In the side of a laser head's mirror block, a 32 mm bore holds a mirror cell whose end is flush with the block's face. The cell has its own O-ring and set screw; what it lacks is protection from spatter, knocks and curious fingers, which this piece gives. The block's side is 54 mm wide and 64 mm high, with the bore at mid-width, 30 mm below the top edge. Four M3 threads, 8 mm deep, form a 36 mm square round the bore, and the screws are 10 mm long. Service staff take it off to reach the mirror. 400 a year.

Nothing pushes on this cover and the cell seals itself, so a plain plate is enough. Aluminium 6061-T6 flat bar matches the block and shrugs off spatter that would mark plastic. At 400 a year it is simply milled.

The plate is 46 mm square, which covers the bore by 7 mm all round and stays within the block's side: its upper edge is 7 mm below the block's. Four 3.4 mm holes lie on the 36 mm square, with 5 mm from hole centre to edge. At 4 mm thick it leaves 6 mm of each screw in the block, two diameters, and the screws stop short of the threads' ends. The corners have 3 mm radii. The outer face has a recess 26 mm square and 1.5 mm deep.

The part in CadQuery (millimetres):

```python
"""Port cover."""

import cadquery as cq

CLEAR = {3: 3.4, 4: 4.5, 5: 5.5, 6: 6.6, 8: 9, 10: 11, 16: 18, 20: 22}
PORT_SIDE = 46
PORT_PITCH = 36


def slab(side, height, radius):
    """A square plate with round corners, up from z = 0."""
    return (
        cq.Workplane("XY")
        .rect(side, side)
        .extrude(height)
        .edges("|Z")
        .fillet(radius)
    )


cover = (
    slab(PORT_SIDE, 4, 3)
    .cut(slab(26, 1.5, 5).translate((0, 0, 4 - 1.5)))
    .cut(
        cq.Workplane("XY")
        .rarray(PORT_PITCH, PORT_PITCH, 2, 2)
        .circle(CLEAR[3] / 2)
        .extrude(4)
    )
)

result = cover
```
